We need a plate that closes the rear of a 40 square motor housing, fixes the rear bearing and carries the encoder. Datum: the housing's rear end and the axis, angles seen from the shaft end.

Ahead: bore 36, M2.5 threads at 45° and 225° on a circle of 48; winding parts end 2.5 ahead. M4 screws with 7 mm heads pass at 135° and 315° on a circle of 46.

Bearing: 19 outside, 6 wide, rear side at 6.8, held by a 0.3 shim and a 19 x 1 circlip. It brings 34 N across and 65 N rearward.

Behind: a cover starts at 4, its corners cut away to clear the M2.5 heads and the M4 screws, with a bore of 32.5, 5.2 deep, a 30 x 1 O-ring, and M2 screws at ±17.3, ±9.2. The encoder stands at 8.8 on a 15.94 spigot, 1.6 long, with M2 screws at radius 12.7, 150° and 330°. A 2.5 dowel at 10.6, 17.6 clocks both neighbours. Make 20,000 a year.

Bearing, cover and encoder must share one axis, so I cast the plate in A380 and turn all their seats.

The bearing sits in a 19.01 bore against a 2 mm shoulder. The shoulder is 1.5 wide all round, so 65 N presses it with less than 1 MPa. The circlip's groove lies in a boss that reaches 2 ahead of the joint, still clear of the winding. The shoulder's own bore, 16, also centres the encoder, which saves a seat.

A round platform of 32.42 enters the cover. Its groove leaves 0.8 for the 1 mm O-ring, a squeeze of a fifth. A pocket round the boss evens out the walls and leaves a 4 mm floor, enough thread for the encoder's M2 screws.

Two corners are grooved for the M4 screws. The other two have open pockets, 1.6 deep, for the M2.5 heads. The dowel is pressed into a 2.48 hole and stands out on both sides.

The model, in build123d:

```python
"""Rear shield. z = 0 is the joint with the housing, and z points ahead, to the shaft end: what lies behind the joint is negative."""

import math
from build123d import *

FRAME = 40
CORNER = 3  # cut off each corner
EDGE_R = 0.6
SHIELD_T = 4
GROOVE_LIP = 13.2  # from the axis to the edges of a corner groove
GROOVE_R = 3.65  # clears the head of an M4 socket screw
GROOVED = (135, 315)  # the diagonal with the M4 screws
SOLID = (45, 225)  # the diagonal with the casing screws
REAR_SCREW_PCD = 48
DOWEL_AT = (10.6, 17.6)  # clocks shield and cover to the housing
DOWEL_D = 2.5
DOWEL_FIT = 0.02
PLATE_DRAFT, CORE_DRAFT, ROOT_R = 1.5, 3, 0.6
LEAD_IN = 0.4
SPIGOT_PLAY = 0.04
SPIGOT_H, SPIGOT_WALL = 2, 1.8
PITCH = {2: 0.4, 2.5: 0.45, 3: 0.5}
CLEAR = {2: 2.3, 2.5: 2.8, 3: 3.3}
DRILL_POINT = 140
MOUNT_PCD = 46
REAR_BEARING = (6, 19, 6, 10.2)  # 626, fixed: 34 N across and 65 N along, 36,000 h at 3000 rpm
BEARING_PLAY = 0.01
REAR_SEAT_D = REAR_BEARING[1] + BEARING_PLAY
CLIP_GROOVE_D, CLIP_SLOT, CLIP_T = 20, 1.1, 1  # DIN 472, 19 x 1
SHIM_T = 0.3
STATOR_SEAT_D = 36
SHIELD_BOSS_D, SHIELD_BOSS_H = 23.2, SPIGOT_H
REAR_SEAT_FLOOR = -6.8
CLIP_GROOVE_AT = REAR_SEAT_FLOOR + REAR_BEARING[2] + SHIM_T + CLIP_T - CLIP_SLOT
SHIELD_POCKET_R, SHIELD_POCKET_DEEP = 13.9, 4.8
PLATFORM_H = 4.8
O_RING_ID, O_RING_CORD, O_RING_GROOVE_W = 30.9, 1, 1.4  # a 30 x 1 ring, stretched onto its groove
FRAME_PILOT_D = 16
REAR_HEAD_W, REAR_HEAD_DEEP = 5.4, 1.6
COVER_SCREW_AT = (17.3, 9.2)
COVER_BORE_D = 32.5
BODY_SCREW_R = 12.7
BODY_SCREW_ANGLES = (30, 210)
BOTTOM = (Align.CENTER, Align.CENTER, Align.MIN)


def polar(radius, angle):
    return radius * math.cos(math.radians(angle)), radius * math.sin(math.radians(angle))


def lean(height, angle):
    return height * math.tan(math.radians(angle))


REAR_SCREWS = [polar(REAR_SCREW_PCD / 2, a) for a in SOLID]
COVER_SCREWS = [(i * COVER_SCREW_AT[0], j * COVER_SCREW_AT[1]) for i, j in ((1, 1), (-1, 1), (-1, -1), (1, -1))]
BODY_SCREWS = [polar(BODY_SCREW_R, a) for a in BODY_SCREW_ANGLES]


def section(*points):
    """Half the section of a round feature, as (radius, z), or (radius, z, fillet) at a rounded corner."""
    with BuildSketch(Plane.XZ) as half:
        Polygon(*[p[:2] for p in points], align=None)
        for r, z, radius in (p for p in points if len(p) == 3):
            fillet(half.vertices().sort_by_distance((r, z))[0], radius)
    return half.sketch


def tapped_hole(size, thread, drilled=None):
    """A tapped hole from z = 0 down; without a drilled depth it runs through."""
    core = (size - PITCH[size]) / 2
    end = [(core, -thread), (core, -drilled), (0, -drilled - lean(core, 90 - DRILL_POINT / 2))] if drilled else [(0, -thread)]
    with BuildPart() as hole:
        revolve(section((0, 0), (size / 2, 0), (size / 2, -thread), *end), Axis.Z)
    return hole.part


def casing_outline(grooved=()):
    with BuildSketch() as outline:
        Rectangle(FRAME, FRAME)
        chamfer(outline.vertices(), CORNER)
        for angle in grooved:
            with Locations(polar(MOUNT_PCD / 2, angle)):
                Circle(GROOVE_R, mode=Mode.SUBTRACT)
            with Locations(polar((GROOVE_LIP + FRAME / 2) * math.sqrt(2), angle)):
                with Locations(Rotation(0, 0, angle - 45)):
                    RectangleRounded(FRAME, FRAME, GROOVE_R, mode=Mode.SUBTRACT)
        fillet([v for v in outline.vertices() if max(abs(v.X), abs(v.Y)) > FRAME / 2 - 0.01], EDGE_R)
    return outline.sketch


def head_pockets():
    """The open corner pockets that take the heads of the rear casing screws."""
    with BuildSketch() as pockets:
        for angle in SOLID:
            with Locations(polar(REAR_SCREW_PCD / 2 + REAR_HEAD_W / 2, angle)):
                SlotCenterToCenter(REAR_HEAD_W, REAR_HEAD_W, rotation=angle)
    return pockets.sketch


def shield_pocket():
    """The lower part of the pocket round the bearing's boss, from its outer wall inward."""
    inside, knee = (STATOR_SEAT_D - SPIGOT_PLAY) / 2 - SPIGOT_WALL, SHIELD_POCKET_DEEP / 2
    return [(inside - lean(SPIGOT_H, CORE_DRAFT), 0), (SHIELD_POCKET_R + lean(knee, CORE_DRAFT), -knee), (SHIELD_POCKET_R, -SHIELD_POCKET_DEEP, ROOT_R), (SHIELD_BOSS_D / 2, -SHIELD_POCKET_DEEP, ROOT_R)]


spigot, platform, boss = (STATOR_SEAT_D - SPIGOT_PLAY) / 2, (COVER_BORE_D - 2 * SPIGOT_PLAY) / 2, SHIELD_BOSS_D / 2
seat, pilot, c = REAR_SEAT_D / 2, FRAME_PILOT_D / 2, LEAD_IN
back, inside = -SHIELD_T - PLATFORM_H, spigot - SPIGOT_WALL
with BuildPart() as shield:
    extrude(casing_outline(GROOVED), -SHIELD_T, taper=PLATE_DRAFT)
    revolve(section((0, 0), (spigot, 0), (spigot, SPIGOT_H - c), (spigot - c, SPIGOT_H), (0, SPIGOT_H)), Axis.Z)  # spigot for the housing
    revolve(section((0, -SHIELD_T), (platform, -SHIELD_T), (platform, back + c), (platform - c, back), (0, back)), Axis.Z)  # spigot for the cover
    revolve(section((boss - lean(SHIELD_BOSS_H + SHIELD_POCKET_DEEP, CORE_DRAFT), SHIELD_BOSS_H), (inside, SPIGOT_H), *shield_pocket()), Axis.Z, mode=Mode.SUBTRACT)  # leaves the bearing's boss
    revolve(section((0, SHIELD_BOSS_H), (seat + c, SHIELD_BOSS_H), (seat, SHIELD_BOSS_H - c), (seat, REAR_SEAT_FLOOR), (pilot, REAR_SEAT_FLOOR),
                    (pilot, back + c), (pilot + c, back), (0, back)), Axis.Z, mode=Mode.SUBTRACT)  # bearing seat, encoder pilot
    with Locations((0, 0, CLIP_GROOVE_AT)):
        Cylinder(CLIP_GROOVE_D / 2, CLIP_SLOT, align=BOTTOM, mode=Mode.SUBTRACT)
    with BuildSketch(Plane.XZ):
        with Locations((O_RING_ID / 2, -SHIELD_T - LEAD_IN)):
            Rectangle(O_RING_CORD, O_RING_GROOVE_W, align=(Align.MIN, Align.MAX))
    revolve(axis=Axis.Z, mode=Mode.SUBTRACT)
    extrude(Plane.XY.offset(-SHIELD_T) * head_pockets(), REAR_HEAD_DEEP, dir=(0, 0, 1), mode=Mode.SUBTRACT)
    with Locations(*REAR_SCREWS):
        Hole(CLEAR[2.5] / 2)
    with Locations(DOWEL_AT):
        Hole((DOWEL_D - DOWEL_FIT) / 2)
    with Locations(*COVER_SCREWS):
        add(tapped_hole(2, SHIELD_T), mode=Mode.SUBTRACT)
    with Locations(*[(-x, y, ROOT_R - SHIELD_POCKET_DEEP) for x, y in BODY_SCREWS]):
        add(tapped_hole(2, ROOT_R - SHIELD_POCKET_DEEP - back), mode=Mode.SUBTRACT)

result = shield.part
```
